Each gripper arm of a cargo drone hangs from the hub by one bracket; 300 a year. Datum: the hub's underside above the arm's centre, y outward from the hub, z down.

- Hub: four M4 threads in a cast tube above the 2 mm hub plate, at x = ±24, y = -42 and 10. The tube runs along y and is 60 mm wide, with R4 corners. Screws are M4 x 16.
- Arm: two upright plates, 3 mm thick, inner faces at y = ±24, upper ends at z = 6.5. M4 x 10 screws pass them at x = ±29, z = 15.
- Servo leads go up through a plastic bush at y = -2. It is 20 mm across, with a collar 23 across and 1.5 thick against the hub.
- A battery box wall stands at y = -35, with a notch 90 wide and 9 deep for the bracket.

The arm and its load weigh 17 kg. The elbow can put 123 N m on the bracket, fore and aft. Outdoors.

The bracket joins a level face to two upright ones and must stay square under 123 N m, so it is milled in one piece from 6061-T6.

A base 6 mm thick lies on the hub and passes the 9 mm notch. With it, an M4 x 16 screw still finds 8 mm of thread. The base runs inward as a tongue to y = -50 to reach the inner pair of screws; the 52 mm between the pairs steadies the arm sideways.

Two walls, 8 mm thick and 22 high, meet the arm's plates at y = ±24. The M4 x 10 screws enter them by 7 mm. The screws stand 58 mm apart, so 123 N m makes 2.1 kN, about 1.1 kN for each of the two plates. The base is 76 mm wide, but past the tube's flat, which ends at x = ±26, only the 2 mm hub plate backs it. From the flat's edge to the far hub screws is 50 mm, which keeps their pull to 2.5 kN a pair.

The leads' hole is counterbored 1.7 mm deep, so the bush's collar is trapped against the hub.

The part in CadQuery (millimetres):

```python
"""Shoulder bracket. Upside down: z = 0 lies on the hub's underside, and the tongue points to the hub's centre, along -y."""

import cadquery as cq

CLEAR = {3: 3.4, 4: 4.5}
ROOT_SCREW_R, ROOT_SCREW_Y = (138, 190), 24
ROOT_SCREWS = [(r, s * ROOT_SCREW_Y) for r in ROOT_SCREW_R for s in (1, -1)]
ARM_LEAD_R = 178
LEAD_BUSH_D = 20
LEAD_COLLAR_D = 23
LEAD_COLLAR_T = 1.5
ARM_Y = 180
SHOULDER_T, SHOULDER_H, SHOULDER_HALF, SHOULDER_WALL, SHOULDER_TONGUE = 6, 22, 38, 8, 50
SHOULDER_SCREW_X, SHOULDER_SCREW_Z = 29, 15
UPPER_IN = 24
UP = (True, True, False)

bracket = (
    cq.Workplane("XY")
    .box(2 * SHOULDER_HALF, UPPER_IN + SHOULDER_TONGUE, SHOULDER_T, centered=(True, False, False))
    .translate((0, -SHOULDER_TONGUE, 0))
    .edges("|Z and <Y")
    .chamfer(6)
)
walls = (
    cq.Workplane("XY")
    .rarray(1, 2 * UPPER_IN - SHOULDER_WALL, 1, 2)
    .box(2 * SHOULDER_HALF, SHOULDER_WALL, SHOULDER_H, centered=UP)
)
root_screws = (
    cq.Workplane("XY")
    .pushPoints([(y, r - ARM_Y) for r, y in ROOT_SCREWS])
    .circle(CLEAR[4] / 2)
    .extrude(SHOULDER_T)
)
lead = cq.Workplane("XY", origin=(0, ARM_LEAD_R - ARM_Y, 0))
lead_bush = lead.circle(LEAD_BUSH_D / 2).extrude(SHOULDER_T, combine=False)
lead_collar = lead.circle(LEAD_COLLAR_D / 2 + 0.5).extrude(LEAD_COLLAR_T + 0.2, combine=False)
shoulder_screws = (
    cq.Workplane("XZ")
    .pushPoints([(SHOULDER_SCREW_X, SHOULDER_SCREW_Z), (-SHOULDER_SCREW_X, SHOULDER_SCREW_Z)])
    .circle(2)  # M4
    .extrude(UPPER_IN, both=True)
)

result = (
    bracket.union(walls)
    .cut(root_screws)
    .cut(lead_bush)
    .cut(lead_collar)
    .cut(shoulder_screws)
)
```
